Nobody may crank a circuit breaker out while its contacts are closed. This part must block the crank's hole then, and leave it free when they are open. The crank is a 10 mm hexagon and enters a 20 mm hole in the cover.

From the centre of the racking screw's front face, as (back, up) in mm, a 6.9 mm pin on the main shaft carries the part. The pin moves from (70.6, 164) open to (72.5, 142) closed, in about 30 ms. A fixed 6 mm stud at (68, 52) can guide it. The screw's bearing plate stands 24 to 28 mm back and reaches 16 mm up, with the moving nut behind it, so the way down is in front. The cover's rim round the hole is 13.5 mm ahead of the screw. 4,000 a year.

The pin already drops 22 mm as the contacts close, a little more than the 20 mm hole, so a plain bar hung on it can do the blocking with no spring or lever. It is cut from 3 mm steel sheet, flat and on edge to the operator.

From the pin it runs down to the guide stud, forward over the bearing plate, then down in front of the screw. A slot 6.2 mm wide slides on the stud and has 24 mm of travel for the 22 needed.

With the contacts open the tip stands 11 mm above the screw's axis, 1 mm clear of the hole. Closed, it reaches about 9 mm below the axis, right across the hexagon's path. If a crank is pushed hard against it, the bar springs less than 1 mm and then, from some 250 N, bends for good. After about 4 mm it rests on the screw's end, which stops the crank, but a bar so bent rubs on the screw and must be replaced.

As drawn, the bar misses its need in two cases. If the breaker is closed with a crank still in the screw, the bar lands on the crank after 5 or 6 mm of its 22 and bends at about 300 N, far less than the closing springs give. And a crank worked in beside the tip can push it aside: the tip hangs 66 mm ahead of the upright part, the 3 mm sheet yields there at about 70 N sideways, and 6.5 mm lets the hexagon past. Before the bar is made, the cover's hole needs a feeler that the crank pushes aside, and that trips the breaker and holds it tripped before the crank's end comes within 12 mm of the screw.

The part in FreeCAD (millimetres):

```python
"""Interlock bar. Hangs on the main shaft, and drops across the crank socket as the contacts close.

Drawn with the contacts open, about the centre of the pin that carries it: x is its thickness, y runs back and z up.
The places below are (back, up) from a point 2 mm ahead of the screw's front face and 60 mm below its axis; only SCREW is (across, up).
"""

import math
import FreeCAD as App
import Part
from FreeCAD import Vector


def polar(centre, radius, angle):
    return (centre[0] + radius * math.cos(math.radians(angle)), centre[1] + radius * math.sin(math.radians(angle)))


def heading(a, b):
    return math.degrees(math.atan2(b[1] - a[1], b[0] - a[0]))


def seen_from(centre, point, angle=0):
    """A point in the frame of a lever that is pivoted at centre and turned by angle."""
    return polar((0, 0), math.dist(centre, point), heading(centre, point) - angle)


HUB = (0, 0)
MAIN = (97, 215)
LOCK_CRANK = (26, 160)  # radius, angle
LOCK_PIN = polar(MAIN, *LOCK_CRANK)
SCREW = (78, 60)
LOCK_GUIDE = (70, 112)
LOCK_T = 3


def limb(a, ra, b, rb):
    """Two circles and the tangents between them."""
    way, spread = heading(a, b), math.degrees(math.acos((ra - rb) / math.dist(a, b)))
    heel = [Vector(0, *polar(a, ra, way + t)) for t in (spread, 180, -spread)]
    toe = [Vector(0, *polar(b, rb, way + t)) for t in (-spread, 0, spread)]
    outline = Part.Wire([
        Part.Arc(*heel).toShape(),
        Part.makeLine(heel[2], toe[0]),
        Part.Arc(*toe).toShape(),
        Part.makeLine(toe[2], heel[0]),
    ])
    return Part.Face(outline).extrude(Vector(LOCK_T, 0, 0))


way = heading(LOCK_PIN, LOCK_GUIDE)
guide, corner, tip = (seen_from(LOCK_PIN, p) for p in (LOCK_GUIDE, (-3.5, 106), (-3.5, SCREW[1] + 14.5)))

bar = limb(HUB, 7, polar(guide, 4, way), 7.5)
bar = bar.fuse(limb(polar(guide, 4, way), 7, corner, 5))
bar = bar.fuse(limb(corner, 5, tip, 3.5)).removeSplitter()
bar = bar.cut(limb(polar(guide, 1, way), 3.1, polar(guide, -23, way), 3.1))
bar = bar.cut(Part.makeCylinder(7 / 2, LOCK_T, Vector(0, *HUB), Vector(1, 0, 0)))

result = bar.removeSplitter()
Part.show(result)
```
